A robot carriage is pulled along by an open-ended toothed belt, and both belt ends meet under the carriage. Your part grips them from the toothed side.

The belt is AT10, 32 mm wide: pitch 10 mm, teeth 2.5 mm high, 7.3 mm wide at the root and 5 mm at the tip. The land between the teeth is your datum plane. Above it, a body against the carriage's underside covers the belt's back. That body has six 5.5 mm holes, at −60, 0 and 60 mm along the belt and 22 mm each side of its middle. Screws come down through them and reach 11 mm below the datum.

Each belt end pulls with up to 2.04 kN; one tooth bears 73 N per centimetre of width. Guide blocks leave a passage 58 mm wide, and the beam lies 31 mm below the datum. Quantity: 30 a year.

How many teeth must each end have? One tooth carries 73 x 3.2 = 234 N, so 2.04 kN needs nine. Two ends make 18 grooves, and at 10 mm pitch the plate is 180 mm long.

Each groove is 2.6 mm deep, 0.1 mm more than the tooth, so the belt's land rests on the plate. The floor is 5 mm wide and the flanks lean at 30°, to suit a standard tapered cutter. The groove ends are round, as the cutter leaves them, and lie outside the belt's width.

The plate is 54 mm wide, which leaves 2 mm to the guide blocks on each side. It is 12 mm thick: the six M5 threads get their 11 mm of screw without a tip showing below, and 9.4 mm of metal remains under the grooves.

It is milled from 6061 plate and anodised. A moulded or extruded toothed bar would need tooling that 30 pieces can't repay.

The part in CadQuery (millimetres):

```python
"""Traverse clamp."""

import cadquery as cq

BELT_PITCH = 10
TOOTH_H = 2.5
TOOTH_TIP = 5


def grid(us, vs):
    return [(u, v) for u in us for v in vs]


def pair(gap, middle=0):
    return (middle - gap / 2, middle + gap / 2)


TRAVERSE = dict(teeth=32, r=50, belt=32, span=2550, idler=37, bearing="6004")
GROOVE_W, GROOVE_H, GROOVE_FLANK = TOOTH_TIP, TOOTH_H + 0.1, 30  # the flanks take the cutter's 30 degrees for the belt's 25
TRAVERSE_CLAMP = dict(l=180, w=54, t=12, screw=5, holes=grid((-60, 0, 60), pair(44)), belt=TRAVERSE["belt"])

clamp = TRAVERSE_CLAMP

grooves = [(BELT_PITCH * (k + 0.5) - clamp["l"] / 2, 0) for k in range(clamp["l"] // BELT_PITCH)]
groove = (
    cq.Workplane("XY", origin=(0, 0, -GROOVE_H))
    .pushPoints(grooves)
    .slot2D(clamp["belt"] + GROOVE_W, GROOVE_W, 90)
    .extrude(GROOVE_H, taper=-GROOVE_FLANK)
)

piece = (
    cq.Workplane("XY", origin=(0, 0, -clamp["t"]))
    .rect(clamp["l"], clamp["w"])
    .extrude(clamp["t"])
    .edges("|Z")
    .fillet(2)
    .faces(">Z")
    .workplane(origin=(0, 0, 0))
    .pushPoints(clamp["holes"])
    .hole(clamp["screw"])
    .cut(groove)
)

result = piece
```
